A laser rangefinder looks out of a robot's instrument box through a clear pane, and this part holds the pane in the box's 6 mm front panel. From the window's middle, the panel has an opening of 50 by 58 mm and round it a recess of 56 by 64 mm, 2 mm deep, in which a pane of 55 by 63 mm and 2 mm thickness lies flush. The rangefinder sends and receives through two 24 mm apertures, 15 mm above and below the middle. It stands behind the panel, with M3 threads at ±31 and ±36 mm, and the panel has clear holes there. The box is hosed down after use. Ten are needed a year.

Flat panel, flush pane: a flat plate over both is enough. I laser-cut it from 2 mm 5052 aluminium, tumble off the sharp edges and paint it. It measures 70 by 80 mm, so it covers the recess and the four screws, with 4 mm from each screw's middle to the side edge.

The openings are 50 mm wide and 26 and 27 mm high, one for each aperture. Both 24 mm beams pass with at least 1 mm to spare. A 3 mm bar stays between them. Round the outside the frame laps the pane by 2.5 mm at the sides and 3.5 mm at top and bottom, which keeps it in its recess.

The same four screws pass through frame and panel into the rangefinder, so one set holds everything. Sealant under the frame closes the seam. The screws' clear holes lead into the box, so each screw head is bedded in sealant too.

CAD program (FreeCAD, mm):

```python
"""Window frame."""

import FreeCAD as App
import Part
from FreeCAD import Vector

CLEAR = {2.5: 2.9, 3: 3.4, 4: 4.5, 5: 5.5, 6: 6.6, 8: 9}  # ISO 273 medium
WINDOW_FRAME = (70, 80)
WINDOW_CLEAR = (50, 58)
GLASS_T = 2
WINDOW_SCREWS = [(31 * i, 36 * j) for i in (-1, 1) for j in (-1, 1)]


def pierce(plate, points, d):
    """Round holes in a plate."""
    return plate.cut([Part.makeCylinder(d / 2, GLASS_T, Vector(x, y, 0)) for x, y in points])


def rounded_plate(width, high, r, y=0):
    """Plate with rounded corners, centred on (0, y)."""
    box = Part.makeBox(width, high, GLASS_T, Vector(-width / 2, y - high / 2, 0))
    corners = [e for e in box.Edges if abs(e.Vertexes[0].Z - e.Vertexes[1].Z) > GLASS_T / 2]
    return box.makeFillet(r, corners)


frame = rounded_plate(*WINDOW_FRAME, 2)
for h, high in ((15, 26), (-14.5, 27)):  # the rangefinder sends through one and looks through the other
    frame = frame.cut(rounded_plate(WINDOW_CLEAR[0], high, 2, h))
frame = pierce(frame, WINDOW_SCREWS, CLEAR[3])

result = frame
Part.show(result)
```
